- An upright sheet that fixes a shooter motor to a wall, square to the wall's face.
- Datum: x from the wall's face toward the motor; h square to the wall's sloping top line, positive upward.
- Motor: a can 20 across with flats 15 apart, axis at x 32, from h −27 to −2. One flat lies on this part's front face.
- A guide block lies on the same face, x 0 to 22, up to h −8. It reaches 15 forward, tapers from 16 high at this part to 3 at its tip, and is glued to the wall as well.
- Here the wall is solid only below h −13; above lies an opening.
- Foam balls of 23 come out of that opening close to the wall, then drop. They reach up to 2.5 behind the plane of the front face.
- Above: a cover strip, underside at h 6, with a slot 12.2 × 5.2 from x 20 to 32.
- Below the motor, on its shaft: a flywheel, its tyre's middle at h −38. It squeezes each ball 3.5 against the wall, and the ball pushes the motor away from the wall.
- Motor torque: 0.008 N m stalled. One a year.

The torque is tiny; the balls decide the shape. A solid sheet would stand up to 2.5 mm in their way, so I cut a C from 5 mm plywood with its mouth toward the wall.

The back of the C is 16 mm wide, from x 24 to 40, and covers the motor's flat, which is about 13 mm wide. The gap runs from h −14 to −1 and reaches 24 mm from the wall, 1 mm more than a ball. The lower leg is 10 mm high. It meets the wall below h −14, where the wall is solid, and backs the guide block. The upper leg stops 12 mm short of the wall, where a ball is still high.

A tenon 12 mm long and 4.5 mm high places the cover strip. The gap's inner corners have the router's 2 mm radius. Glue holds everything, which is enough for 0.008 N m. The squeezed ball asks more. I take its push as 5 N, an estimate for soft foam; it acts 19 mm below the lower leg's middle, which makes 95 N mm. Leg and guide block are glued together. As the block tapers, they meet the solid wall over about 170 mm², with a section modulus of about 290 mm³ at the lower edge, where the push opens the joint. The glue there sees 95 / 290 + 5 / 170 = 0.36 MPa, which is little for wood glue on plywood.

The part in build123d (millimetres):

```python
"""Motor tab. Carries the motor and, on its tenon, the shooter plate; its lower leg reaches the wall, behind the ball guide.

Here x = 0 is the wall's face and the motor lies toward -x; y = 0 is the plate's underside, at h 6; the front face is at z = 5.
"""

import math
from build123d import *

PLY = 5  # as the sheet measures: the mortises follow it
ROUTER_R = 2  # inside corners of routed plywood
TENON_L = 4.5
LEAD_IN = 0.5
PLATE_LIFT = 6
TAB_FROM = -40
TAB_DEPTH = 24
TAB_LEG = 10
TAB_NOSE, TAB_THROAT = (-12, -1), -24  # the corner of its upper leg, and the end of the gap between its legs
TAB_TENON = (-32, -20)  # it goes into a mortise in the plate


def tenon(span, length, relief=ROUTER_R):
    """On the sketch in hand, from its edge y = 0; a routed one has the cutter's reliefs in its shoulders."""
    (start, end), neck = span, length - math.copysign(LEAD_IN, length)
    corners = [(start, 0), (start, neck), (start + LEAD_IN, length), (end - LEAD_IN, length), (end, neck), (end, 0)]
    Polygon(*(corners if length < 0 else corners[::-1]), align=None)
    if relief:
        with Locations((start - relief, 0), (end + relief, 0)):
            Circle(relief, mode=Mode.SUBTRACT)


(nose, nose_w), leg = TAB_NOSE, TAB_LEG - TAB_DEPTH
corners = [(TAB_FROM, PLATE_LIFT), (TAB_FROM, -TAB_DEPTH), (0, -TAB_DEPTH), (0, leg), (TAB_THROAT, leg), (TAB_THROAT, nose_w), TAB_NOSE, (nose, PLATE_LIFT)]
with BuildPart() as tab:
    with BuildSketch() as outline:
        Polygon(*[(u, w - PLATE_LIFT) for u, w in corners], align=None)
        fillet([v for v in outline.vertices() if v.X == TAB_THROAT], ROUTER_R)
        tenon(TAB_TENON, TENON_L)
    extrude(amount=PLY)

result = tab.part
```
